Cable receptacles are screwed to the top of a machine motor, and the joint under each must keep out dust and splashed coolant, which carries oil. The receptacle's flange is 38.1 mm square with 4 mm corner radii. Four M3 screws pass through it at the corners of a 29.4 mm square, and its round tail, 28.6 mm across, goes down through a 29 mm hole in the motor's casting. The casting's face is milled flat. It is bolted to the motor's frame, which is reckoned to reach 130 °C. The neighbouring receptacle stands 39 mm away, centre to centre. Staff lift the receptacles now and then to reach the wiring, and the seal should survive that. Two go in each motor, 2,000 a year.

Two flat faces and four screws suit a flat gasket. Oily coolant alone would point to NBR, but NBR hardens in lasting heat above about 100 °C and would then leak once the receptacle has been lifted. With the frame at up to 130 °C the gasket must be of FKM, which bears the oil and about 200 °C. It is cut from sheet on a steel-rule die, which costs no mould and gives any outline.

The sheet is 1 mm thick and is pressed to 0.8 mm: enough squeeze to fill milling marks, and not so much that the rubber is crushed and sticks when the receptacle is lifted.

The outline copies the flange, 38.1 mm square, so the full face is supported, and two neighbours stay 0.9 mm apart. The middle hole is 29 mm, like the casting's, and clears the tail. The screw holes are 3.2 mm, close round the M3 screws, which then also locate the gasket. Between them and the middle hole remains a 4.7 mm band of rubber as the seal.

The part in build123d (millimetres):

```python
"""Receptacle gasket."""

from build123d import *

SOCKET_HOLE = 29
SHELL_FLANGE = 38.1
SHELL_HOLES = 29.4
SHELL_CORNER = 4
GASKET_T = 1
GASKET_HOLE = 3.2

with BuildPart() as gasket:
    with BuildSketch():
        RectangleRounded(SHELL_FLANGE, SHELL_FLANGE, SHELL_CORNER)
        Circle(SOCKET_HOLE / 2, mode=Mode.SUBTRACT)
        with GridLocations(SHELL_HOLES, SHELL_HOLES, 2, 2):
            Circle(GASKET_HOLE / 2, mode=Mode.SUBTRACT)
    extrude(amount=GASKET_T)

result = gasket.part
```
